- Carries two load rollers, one on each side of a swinging arm, under a pallet fork's tip.
- Datum: arm's middle plane.
- Arm: 20 thick, bore 25; the axle must not turn in it.
- Rollers: 60 wide, from 11 to 71 on each side, each on two ball bearings of 20 bore and 14 width, at the roller's ends.
- Load: 3.7 kN downwards, with 2.9 kN backwards at a door sill; one roller may take both alone.
- Room: fork walls at 79 on each side.
- Rollers must come off for replacement.
- Dust and sweepings; 600 a year.

The worst case is one roller alone at a sill, with √(3.7² + 2.9²) = 4.7 kN. Its middle is 30 outside the axle's shoulder, so the moment is 141 N m, and a 20 journal with 785 mm³ sees 180 MPa. C45 takes that without hardening, because the axle itself doesn't turn in the bearings. But this holds for a plain journal only: in a sharp corner at each shoulder, where the moment is greatest, the stress would be about 2.5 times as high, some 450 MPa, and repeated sills could crack the axle. Both corners therefore have a radius of 0.8, which still clears the inner rings' own corners of 1. It lowers the factor to about 1.9, and the peak to some 340 MPa. As each sill loads and unloads the axle, that is a swing of 170 either way about a plain mean of 90. Turned C45 with a strength of 580 MPa bears a swing of about 230 for good, and 170/230 + 90/580 = 0.89 stays below 1, so the axle lasts.

It is turned from bar. The middle is 25.05 across, a press fit in the arm, and 22 long. It stands out 1 on each side, and its shoulders hold the inner rings off the arm.

A circlip groove, 19 across and 1.3 wide, starts 71.4 from the middle and leaves the roller 0.4 of play. The axle ends at 74.7, 4.3 short of the fork wall. Both ends are alike, so it can go in either way round. Chamfers of 0.8 lead the seat into the arm.

The part in build123d (millimetres):

```python
"""Roller axle."""

import math
from build123d import *

ROLLER_W = 60
ROLLER_GAP = 11
AXLE_SEAT = 25
AXLE_CORNER_R = 0.8  # at the foot of each shoulder; the inner rings' corners of 1 clear it
PIVOT_D = 20
PIN_D = 16


def sin(a):
    return math.sin(math.radians(a))


def tan(a):
    return math.tan(math.radians(a))


def outline(*corners):
    """A face through corners (x, y) or (x, y, radius)."""
    points, runs, edges = [Vector(*c[:2]) for c in corners], [], []
    for k, (p, c) in enumerate(zip(points, corners)):
        a, b = (points[k - 1] - p).normalized(), (points[(k + 1) % len(points)] - p).normalized()
        r, half = c[2] if len(c) > 2 else 0, a.get_angle(b) / 2
        runs.append((p + a * (r / tan(half)), p + (a + b).normalized() * (r / sin(half) - r), p + b * (r / tan(half))) if r else (p,))
    for run, following in zip(runs, runs[1:] + runs[:1]):
        edges += [Edge.make_three_point_arc(*run)] if len(run) == 3 else []
        edges += [Edge.make_line(run[-1], following[0])] if (following[0] - run[-1]).length > 1e-6 else []
    face = Face(Wire(edges))
    return face if face.normal_at().Z > 0 else -face


def turned(*steps, mode=Mode.ADD):
    """Revolves a closed profile of (diameter, z) or (diameter, z, chamfer) about z."""
    points, profile = [Vector(s[0] / 2, s[1]) for s in steps], []
    for k, (p, s) in enumerate(zip(points, steps)):
        profile += [p + (q - p).normalized() * s[2] for q in (points[k - 1], points[(k + 1) % len(points)])] if len(s) > 2 else [p]
    revolve(Plane.XZ * outline(*[(p.X, p.Y) for p in profile]), Axis.Z, mode=mode)


CIRCLIPS = {PIVOT_D: (19, 1.3, 1.2), PIN_D: (15.2, 1.1, 1)}  # DIN 471: groove diameter, groove width, ring thickness
AXLE_NECK = ROLLER_GAP + ROLLER_W + 0.4

groove, width, _ = CIRCLIPS[PIVOT_D]
neck = AXLE_NECK
half = [(AXLE_SEAT + 0.05, ROLLER_GAP, 0.8), (PIVOT_D, ROLLER_GAP), (PIVOT_D, neck), (groove, neck), (groove, neck + width), (PIVOT_D, neck + width), (PIVOT_D, neck + width + 2, 0.5), (0, neck + width + 2)]
with BuildPart() as axle:
    turned(*half, *[(s[0], -s[1], *s[2:]) for s in half[::-1]])
    fillet([e for e in axle.edges().filter_by(GeomType.CIRCLE) if abs(e.radius - PIVOT_D / 2) < 0.01 and abs(e.center().Z) < ROLLER_GAP + 0.01], AXLE_CORNER_R)

result = axle.part
```
